- Mounting plate for a screwdriver's servo motor, which floats up and down with it.
- Datum: motor axis x = y = 0, y to the rear; z = 0 is the motor's face, with the plate below.
- Motor: 50 mm pilot, 3 deep; four M5 screws on a 70 mm circle at 45°, reaching 9 mm below the face.
- Bracket below, top at z = -11: M4 threads at x = ±21, y = 41 and 52; at y = 42, a 4 mm dowel at x = -11 and a 4 mm diamond pin at x = 11.
- A rod with an M5 thread 9.5 long stands at (0, 52).
- Motor cover, 80 × 66 mm with 5 mm corner chamfers: M3 screws from below at (±35.5, ±22).
- Behind: a housing face at y = 41 with a notch 59 wide, then a rail and an inductive proximity sensor, range 2 mm on all metals, both with front faces at y = 63.
- A stop at y = 58.5 to 71 meets the plate after 12 mm of rise, with up to 140 N.
- Peak torque 3.8 N m. 600 a year.

The gap to the bracket gives 11 mm of thickness, and the threads use it: 9.5 mm for the rod and 9 mm for the motor screws. It also lets the M4 heads sink 6 mm, clear of what stands above, with 5 mm left under them.

In plan the plate follows the motor cover at the front, 80 mm wide. It stops at y = 37, 4 mm before the housing. From there a tail 56 mm wide runs through the notch with 1.5 mm a side, and 0.9 mm where the 6.5 mm radius at its root passes the notch's front corners.

The tail ends at y = 62. That leaves 1 mm to the rail and to the sensor, within its 2 mm range, so the tail itself is the sensor's target. It also reaches 3.5 mm under the stop.

I mill it from 6061-T6. The 50.1 mm register, the motor's threads and two reamed holes are cut from below in one set-up, so the motor sits true to the reamed holes. These carry that position to the bracket.

The model, in CadQuery:

```python
"""Servo plate."""

import math
import cadquery as cq

BOTH = (-1, 1)
CLEARANCE = {3: 3.4, 4: 4.5, 5: 5.5, 6: 6.6, 8: 9.0}
COUNTERBORE = {3: 6.5, 4: 8.0, 5: 10.0, 6: 11.0, 8: 15.0}
DRILL_POINT = 140
DOWEL_D = 4
DOWEL_L = 8
REAMED = 0.1
CARRIER_Z = 19
RAIL_H = 8
Z_WEB = 8
SLIDE_T = 10
SLIDE_Y = -Z_WEB - CARRIER_Z
Z_COVER_FRONT = -67
BIT_Y = -108
FLOAT_Y = SLIDE_Y - SLIDE_T - BIT_Y
FLOAT_ROD_Y = 52
GREEN_W = 80
GREEN_D = 66
GREEN_CHAMFER = 5
GREEN_PORTS = (35.5, 22)
SERVO_CIRCLE = 70
SERVO_PILOT = 50
PLATE_T = 11
BRACKET_W = 56


def pairs(a, b):
    """The four corners of a rectangle about the origin."""
    return [(i * a, j * b) for i in BOTH for j in BOTH]


def mirrored(half):
    """A whole outline from its right half."""
    return [*half, *[(-x, y) for x, y in reversed(half)]]


def reamed(d=DOWEL_D, engaged=DOWEL_L / 2):
    """Blind hole for the end of a dowel, with its mouth at the origin, running up."""
    r, depth = d / 2, engaged + 0.5
    core, drilled = r - REAMED / 2, depth + 0.6
    tip = drilled + core / math.tan(math.radians(DRILL_POINT / 2))
    return (
        cq.Workplane("XZ")
        .polyline([(0, 0), (r, 0), (r, depth), (core, depth), (core, drilled), (0, tip)])
        .close()
        .revolve(360, (0, 0, 0), (0, 1, 0))
    )


PLATE_DOWELS = [(k * 11, 42, -PLATE_T) for k in BOTH]
PLATE_SCREWS = [(k * 21, y) for k in BOTH for y in (41, 52)]
SERVO_SCREWS = pairs(*[round(SERVO_CIRCLE / math.sqrt(8), 2)] * 2)
GREEN_FOOT_SCREWS = pairs(*GREEN_PORTS)


def make_servo_plate():
    x, y, rear, tail = GREEN_W / 2, GREEN_D / 2, Z_COVER_FRONT - BIT_Y - 4, BRACKET_W / 2
    half = [(x - GREEN_CHAMFER, -y), (x, GREEN_CHAMFER - y), (x, rear), (tail, rear), (tail, FLOAT_Y - RAIL_H - 1)]
    plate = (
        cq.Workplane("XY")
        .workplane(offset=-PLATE_T)
        .polyline(mirrored(half))
        .close()
        .extrude(PLATE_T)
    )
    plate = (
        plate.edges("|Z and (>X or <X or >Y)")
        .filter(lambda e: e.Center().y > 0)
        .fillet(2)
    )
    plate = (
        plate.edges("|Z")
        .edges(cq.selectors.BoxSelector((-tail - 1, rear - 1, -PLATE_T), (tail + 1, rear + 1, 0)))
        .fillet(6.5)
    )
    plate = (
        plate.faces(">Z")
        .workplane(origin=(0, 0, 0))
        .hole(SERVO_PILOT + 0.1)
        .pushPoints([(0, FLOAT_ROD_Y)])
        .hole(5)
        .pushPoints(PLATE_SCREWS)
        .cboreHole(CLEARANCE[4], COUNTERBORE[4], PLATE_T - 5)
        .pushPoints(GREEN_FOOT_SCREWS)
        .hole(CLEARANCE[3])
        .pushPoints(SERVO_SCREWS)
        .hole(5)
    )
    for point in PLATE_DOWELS:
        plate = plate.cut(reamed().translate(point))
    return plate


result = make_servo_plate()
```
